Four of these keep a soft lithium pouch cell from rattling in the battery box of a 28 g quadcopter, so 400,000 are wanted a year. They sit between the cell and the box's ceiling, where the gap is 1.0 mm with the cover pressed home and 1.15 with it hanging on its hooks. The ceiling is cut up by openings. What is left is a strip 4.1 mm wide on each side, between a wire channel and the hook slots, and one 3.9 mm deep along the front. The pads must not dent the pouch, and should press it with about 2 N between them. They are put in by hand from below.

The pouch wants light pressure over some area, and the gap moves by 0.15 mm, so I use soft polyurethane foam. At 1.5 mm thick it is still squeezed by 0.35 mm, nearly a quarter, when the gap is widest.

One size serves all four places. It is 3.4 mm wide, which fits both the side strips and the front one with room for a hand-placed pad, and 7 mm long. Four give about 95 mm², so 2 N is some 0.02 MPa on the pouch.

The foam is self-adhesive, since it has to hang from the ceiling until the cell is in. It is die-cut, with corners rounded by 0.5 mm so that they do not lift.

The model, in build123d:

```python
"""Cell pad."""

from build123d import *

PAD_L, PAD_W, PAD_T = 7, 3.4, 1.5  # squeezed by a quarter with the cover hanging on its hooks
PAD_CORNER = 0.5
length = PAD_L
width = PAD_W
thick = PAD_T

with BuildPart() as foam:
    with BuildSketch():
        RectangleRounded(length, width, PAD_CORNER)
    extrude(amount=thick)

result = foam.part
```
